Four AA cells keep a robot's position counts while it is switched off. They sit in the side of its cast base, and a fitter changes them from outside. This part closes the opening and carries the cell holder.

Datum: the middle of the opening, x level and y up.

- Opening: 65 wide, 71 high, in a flat pad 100 × 88 mm.
- M5 threads in the base at x ±42, y −12.
- Cell holder: 58 × 64 × 18 mm, 0.12 kg with its cells, with M3 threads at x 0, y ±15. It must pass in through the opening.
- A foam gasket lies between part and pad, held to 1 mm at the M5 screws; it pushes back with about 0.05 MPa.
- Splashed factory floor, IP54.
- Yearly need: 1,500.

A flat plate does both jobs: the holder screws to its back, and both come out together when the cells are changed. I make it 98 × 86 mm with 6 mm corners, 1 mm inside the pad all round. The gasket then has at least 16 mm of land at the sides and 7 mm above and below.

The two M5 screws sit below the middle, so the top edge overhangs them by 55 mm and the foam tries to lift it. In 3 mm steel that edge rises by roughly 0.1 mm, which the squeezed foam follows easily.

Holes are 5.5 mm for the M5 screws and 3.4 mm for the M3.

There is no bend or thread, so mild steel sheet is laser-cut, tumbled to take off the sharp edges that hands would meet, and painted against splashes.

The model, in OpenSCAD:

```openscad
// Battery lid.

$fn = 96;

CLEAR = [[3, 3.4], [4, 4.5], [5, 5.5], [6, 6.6], [8, 9], [10, 11], [12, 13.5]];

PLATE = 3;
BATTERY_LID = [-49, 49, -43, 43, 6];    // u0, u1, v0, v1, radius
BATTERY_BOLTS = [5, [[-42, -12], [42, -12]]];    // m, places
BOX_BOLTS = [3, [[0, -15], [0, 15]]];

eps = 0.01;

module oblong(u0, u1, v0, v1, radius) {
    offset(r = radius)
        translate([u0 + radius, v0 + radius])
            square([u1 - u0 - 2 * radius, v1 - v0 - 2 * radius]);
}

module bolt_holes(bolts) {
    for (place = bolts[1])
        translate([place[0], place[1], -eps])
            cylinder(d = lookup(bolts[0], CLEAR), h = PLATE + 2 * eps);
}

module lid() {
    difference() {
        linear_extrude(height = PLATE)
            oblong(BATTERY_LID[0], BATTERY_LID[1], BATTERY_LID[2], BATTERY_LID[3], BATTERY_LID[4]);
        for (bolts = [BATTERY_BOLTS, BOX_BOLTS])
            bolt_holes(bolts);
    }
}

lid();
```
